- Closes the fuel tank of a drone; opened by hand, often with gloves.
- Datum: the foot of the tank's neck.
- Neck: M56 × 3 outside thread from 7 to 25 mm up, 44 mm bore, with a 64 mm flange up to 2 mm.
- Seal: flat nitrile ring, 2 mm thick, on the neck's top edge, to be squeezed to 1.6 mm.
- Vent valve: pushes into a 5 mm hole in a 1.5 mm wall. Its head is 10 mm across and 1.5 mm thick and must not stand proud.
- Petrol with oil, sun, vibration.
- 100 a year.

HDPE stands petrol. At 100 a year a mould with an unscrewing core does not pay, so I turn the cap from rod and cut the thread in the same chucking.

The cap is 68 mm across and 27 mm high. With the seal at 1.6 mm its rim still stands 0.6 mm above the neck's flange, so the seal always closes first. The 18 mm thread then overlaps the neck's by 13.6 mm, about four and a half turns.

The roof is 3 mm thick. A 10.5 mm recess, 1.5 mm deep, takes it down to the 1.5 mm that the valve needs and sinks the valve's head flush.

Eighteen flutes, 1.5 mm deep and 20 mm long, give a gloved hand its grip. They leave 4.5 mm of wall outside the thread.

CAD program (build123d, mm):

```python
"""Filler cap, from its rim up; screwed shut, the rim is 2.6 above the foot of the tank's neck."""

import math
from build123d import *

def polar(r, angle):
    return (r * math.cos(math.radians(angle)), r * math.sin(math.radians(angle)))


FLUTE_D = 9.525
NECK_D = 56
FILLER_D = 68
FILLER_H = 27
FILLER_ROOF = 3
VENT_D, VENT_RECESS = 5, (10.5, 1.5)
FILLER_PROFILE = [(VENT_RECESS[0] / 2, FILLER_H), (FILLER_D / 2 - 3, FILLER_H), (FILLER_D / 2, FILLER_H - 3), (FILLER_D / 2, 0), (NECK_D / 2 + 1, 0), (NECK_D / 2, 1), (NECK_D / 2, FILLER_H - FILLER_ROOF),
                  (VENT_D / 2, FILLER_H - FILLER_ROOF), (VENT_D / 2, FILLER_H - VENT_RECESS[1]), (VENT_RECESS[0] / 2, FILLER_H - VENT_RECESS[1])]


def lathe(profile, axis=Axis.Z):
    """The half section of a round piece, from its (r, along) corners."""
    with BuildSketch(Plane.XZ if axis == Axis.Z else Plane.XY, mode=Mode.PRIVATE) as half:
        points = profile if axis == Axis.Z else [(x, r) for r, x in profile]
        area = sum(a[0] * b[1] - b[0] * a[1] for a, b in zip(points, points[1:] + points[:1]))
        Polygon(*(points if area > 0 else points[::-1]), align=None)
    return half.sketch


FILLER_FLUTES = [polar((FILLER_D + FLUTE_D) / 2 - 1.5, a) for a in range(0, 360, 20)]
FILLER_FLUTE_L = 20

with BuildPart() as cap:
    revolve(lathe(FILLER_PROFILE), Axis.Z)
    with BuildSketch(Plane.XY.offset(FILLER_H)):
        with Locations(*FILLER_FLUTES):
            Circle(FLUTE_D / 2)
    extrude(amount=-FILLER_FLUTE_L, mode=Mode.SUBTRACT)

result = cap.part
```
